Design the piece that holds a vial down by its cap while the vial spins. Heights are from the cap's top face.

- The cap is 21 mm across and may arrive up to 2 mm off centre. The piece must centre it and press on its top with 8 N.
- It turns freely on a 625 bearing (16 mm outside, 5 mm wide) that sits from 8.5 to 13.5. An M5 cap screw holds the bearing to a rod above it; the head, 8.5 mm across, hangs 5 mm below the bearing and must be reached from below.
- Vial and piece stop from 3,000 rpm in 0.08 s. It must not slip and scuff the cap; allow a friction coefficient of 0.2.
- The next one's axis is 47 mm away.
- Caps may be wet with product.
- Yearly need: 480.

Slip decides the material. Friction on the cap can pass on 8 N × 0.2 × 8.6 mm = 14 N mm. In aluminium the piece has about 2.2 kg mm² of inertia, and stopping it at 3,930 rad/s² takes 9 N mm. In steel it would take about 25, and the cup would skid.

It is turned from 6061 bar, 28 mm across and 16 mm high, and anodised against the wet. The mouth is a cone of about 45°, from 26 to 21.1 mm over 2.5 mm. It catches a cap up to 2.5 mm off centre and leads it to a flat floor, which does the pressing.

A 13 mm hole through the floor lets the screw and its key in from below. Above it, the bearing presses into a seat 5 mm deep with 0.02 mm of interference. One screw frees cup and bearing together.

The part in build123d (millimetres):

```python
"""Cup. A format part, which comes off with its bearing by one screw. The cone leads a crimp cap on to its floor, and itself seats flip-off caps up to 24.
z = 0 is the mouth's rim; the top face of a crimp cap, from which the brief measures, lies at z = 2.5."""

from collections import namedtuple
from build123d import *

Bearing = namedtuple("Bearing", "bore outside width split")
B625 = Bearing(5, 16, 5, 8.5)
TIGHT = 0.02
VIAL_CAP = 21
CUP_D, CUP_H, CUP_CONE = 28, 16, (26, VIAL_CAP + 0.1, 2.5)  # the cone's mouth, throat and depth


def profile(*steps):
    """Half the section of a turned piece, from corners (diameter, z) or (diameter, z, chamfer)."""
    spots, points = [Vector(s[0] / 2, 0, s[1]) for s in steps], []
    for k, corner in enumerate(spots):
        if len(steps[k]) == 3:
            points += [corner + (other - corner).normalized() * steps[k][2] for other in (spots[k - 1], spots[(k + 1) % len(spots)])]
        else:
            points.append(corner)
    return Face(Wire.make_polygon(points))


(mouth, throat, deep), floor, race = CUP_CONE, CUP_H - B625.width, B625.outside - TIGHT
with BuildPart() as piece:
    revolve(profile((mouth, 0), (CUP_D, 0), (CUP_D, CUP_H, 2), (race, CUP_H, 0.3), (race, floor), (13, floor), (13, deep), (throat, deep)), Axis.Z)

result = piece.part
```
